A crash cart needs a writing shelf that pulls out of its left side by 340 mm. Datum: the outer end at mid-width, at writing level; x into the cart, z up.

It runs between two ball slides whose faces are at y ±164.9. They take M4 screws at x 38 and 294, z −27. The opening in the cart's side is 360 mm wide between columns, its lower edge is at z −50 and its upper edge, the deck's underside, at z 16; the shelf's outer end should close it when shut, 21 mm outside the side wall. A comb on that wall, 306 mm wide, reaches up to z −5.5 under the shelf, with notches 6 mm wide at y 0 and ±80, open down to z −23.5. Whatever hangs lower than the comb's top must pass through the notches or beside the comb.

An A4 sheet lies on it, and a forearm presses with 50 N at the outer end. Wiped daily. 3,000 a year.

I mould this in ABS: a 4 mm plate, 375 mm long, with everything that stiffens it hanging below. The top is sunk by 1.2 mm inside a rim, so a pen doesn't roll off; the sunk field is about 349 x 314 mm, enough for A4.

Side walls reach down to z −40. They give the slides a face for their screws at z −27 and pass outside the comb. Three ribs, 2 mm thick, run through its notches and end at z −22, 1.5 mm above their floors. A cross wall closes the inner end; it stays inside the cart.

The outer end is 352 mm wide and carries a lip down to z −63, which covers the opening's lower edge by 13 mm and serves as the handle. Shut, the end leaves 4 mm open beside each column and 16 mm above its rim. The 16 mm miss the brief. A raised end would be in the forearm's way, so the cart must get a soft rubber flap, 352 mm wide and glued under the deck's edge, that hangs 15 mm down to just above the rim and gives way to a pen.

With 50 N at the end, the outer screws carry 50 x 294 / 256 = 57 N between them. Their holes are drilled in a jig, which saves side cores.

CAD program (CadQuery, mm):

```python
"""Shelf."""

import cadquery as cq

SHEET = 2
SIDES = (-1, 1)
COL = 40
COL_Y = 200
DECK_Y = COL_Y - COL / 2
SLIDE_T = 13.1
SLIDE_HOLES = (22, 278)
SHELF_L, SHELF_T, SHELF_H, SHELF_LIP, SHELF_TOP, SHELF_SLIDE_Z = 375, 4, 40, 63, 881, 854
SHELF_RIBS = (-80, 0, 80)
SHELF_RIB_H = 18
SHELF_NOSE = 16
SHELF_Y = DECK_Y - SHEET - SLIDE_T


def pad(z, x, y, r, at=(0, 0)):
    """A rounded rectangle of half sizes x and y at height z."""
    outline = cq.Sketch().rect(2 * x, 2 * y).vertices().fillet(r)
    return cq.Workplane("XY", origin=(at[0], at[1], z)).placeSketch(outline)


y, t = SHELF_Y + 0.29, SHELF_T
w = y + 11

deck = (
    cq.Sketch()
    .polygon([(0, -w), (14, -w), (14, -y), (SHELF_L, -y), (SHELF_L, y), (14, y), (14, w), (0, w), (0, -w)])
    .vertices(">Y or <Y")
    .fillet(1.5)
    .reset()
    .vertices(">X")
    .fillet(3)
    .reset()
)
p = cq.Workplane("XY", origin=(0, 0, -t)).placeSketch(deck).extrude(t, taper=3)
p = p.cut(pad(0, SHELF_L / 2 - 13, y - 8, 4, (SHELF_L / 2 + 5, 0)).extrude(-1.2, taper=10))

# end lip, with a cheek at each end
for half, at in [((1.8, y + 10.9), (1.9, 0))] + [((6.4, 1.6), (7, s * (y + 9.1))) for s in SIDES]:
    p = p.union(pad(-t, *half, 1.2, at).extrude(t - SHELF_LIP, taper=0.7))
p = p.cut(
    cq.Workplane("XZ")
    .polyline([(13.6, -8), (2.5, -SHELF_LIP), (14, -SHELF_LIP)])
    .close()
    .extrude(y + 12, both=True)
)

for half, at in [((SHELF_L / 2 - 3, 1.7), (SHELF_L / 2 - 1, s * (y - 1.8))) for s in SIDES] + [((1.4, y - 2), (SHELF_L - 6, 0))]:
    p = p.union(pad(-t, *half, 1, at).extrude(t - SHELF_H, taper=0.6))

# ribs
p = p.union(
    cq.Workplane("XY", origin=(0, 0, -t))
    .pushPoints([(SHELF_L / 2 - 2, v) for v in SHELF_RIBS])
    .rect(SHELF_L - 8, 2)
    .extrude(-SHELF_RIB_H, taper=0.6)
)

for s in SIDES:
    p = p.cut(
        cq.Workplane("XZ", origin=(0, s * (SHELF_Y + 1), 0))
        .pushPoints([(SHELF_NOSE + u, SHELF_SLIDE_Z - SHELF_TOP) for u in SLIDE_HOLES])
        .circle(4.5 / 2)
        .extrude(s * 6)
    )

result = p
```
